- Seals the flush door of an outdoor electronics cabinet.
- Datum: the door's middle.
- Door: 364 x 394 mm, in an opening 1 mm larger all round.
- Behind it stands a flat frame with a 354 x 384 mm opening, corner radius 4 mm. The space between frame and shut door is 2 mm, and the same behind the sheet round the door.
- Nuts of hinges and latches leave a clear strip from 175.5 to 187.8 mm on both sides of the middle.
- Two hand-worked latches on one side, two hinges on the other. Each side should carry no more than 60 N.
- Rain and dust, IP54; opened often.
- Five a year.

The closing force decides the foam. The door overlaps the frame by 5 mm all round, about 7,500 mm². With a soft closed-cell EPDM that gives 15 kPa when squeezed by a third, the door needs 110 N, and the latches half of it, 55 N.

A 3 mm thickness in the 2 mm space gives that squeeze. The band is 10 mm wide, from the frame's opening out to 374 x 404 mm, which fits between the nuts. Its inner half seals on the door. The outer edge reaches 4 mm under the surrounding sheet, which pinches it, so the gap round the door is closed from behind. It is laser-cut in one piece, without joints at the corners.

The model, in build123d:

```python
"""Door gasket. Soft closed-cell EPDM, which the door squeezes by a third at 15 kPa: 110 N all round, and half of it at the latches."""

from build123d import *

GASKET_THICK = 3
DOOR = (364, 394)
DOOR_STOP = 5
DOOR_LIGHT = (DOOR[0] - 2 * DOOR_STOP, DOOR[1] - 2 * DOOR_STOP)

with BuildPart() as gasket:
    with BuildSketch():
        RectangleRounded(DOOR_LIGHT[0] + 20, DOOR_LIGHT[1] + 20, 12)
        RectangleRounded(*DOOR_LIGHT, 4, mode=Mode.SUBTRACT)
    extrude(amount=GASKET_THICK)

result = gasket.part
```
